The rear block of a vacuum chamber, with a pump hanging from it, overhangs its only stand and needs a second support from the deck.

Datum: the deck's top, below the middle of the block's rear face; y to the rear, z up, in millimetres.
- Block: rear face y 0, underside z 35, 104 wide. M5 threads at x −30/30, z 58.
- Deck: M5 nuts at x −30/30, y 17; the deck ends at y 38.
- Block and pump weigh about 10 kg, centred 55 ahead of the rear face. The stand is 130 ahead of it.
- Allow for bumps of 3 g when the instrument is carried.
- The block is already lined up with a glass tube and must not be pulled out of line.
- One per instrument, 80 a year.

The support's share is 98 × 75 / 130 = 57 N, or 170 N in a 3 g bump. A plain angle of 3 mm aluminium sheet, laser-cut and folded once, is enough.

It is 84 wide and 70 high, with a foot 26 deep. Even if the whole bump were carried at the foot's screws, 15.5 from the middle of the upright, the section through the holes would see 170 × 15.5 / 109 = 24 MPa. The sheet yields far above that.

What settles the details is alignment. A bend never places its holes exactly, so all four are 5.8 for M5 screws. The stay settles against block and deck before the screws are tightened, and pulls neither.

CAD program (CadQuery, mm):

```python
"""Block stay."""

import cadquery as cq

BEND_PLAY = 0.8
DECK_T = 3
DECK_Z = 312
STAY_W = 84
STAY_FOOT = 26
STAY_TOP = 382

height = STAY_TOP - DECK_Z
hole_d = 5 + BEND_PLAY

stay = (
    cq.Workplane("YZ")
    .polyline([
        (0, height),
        (0, 0),
        (STAY_FOOT, 0),
        (STAY_FOOT, DECK_T),
        (DECK_T, DECK_T),
        (DECK_T, height),
    ])
    .close()
    .extrude(STAY_W / 2, both=True)
)

# The bend
stay = stay.edges(cq.selectors.NearestToPointSelector((0, DECK_T, DECK_T))).fillet(DECK_T)
stay = stay.edges(cq.selectors.NearestToPointSelector((0, 0, 0))).fillet(2 * DECK_T)

# Screw holes in the upright and in the foot
stay = (
    stay.copyWorkplane(cq.Workplane("XZ", origin=(0, 0, height - 12)))
    .rarray(60, 1, 2, 1)
    .hole(hole_d, DECK_T)
)
stay = (
    stay.copyWorkplane(cq.Workplane("XY", origin=(0, 17, DECK_T)))
    .rarray(60, 1, 2, 1)
    .hole(hole_d, DECK_T)
)

result = stay
```
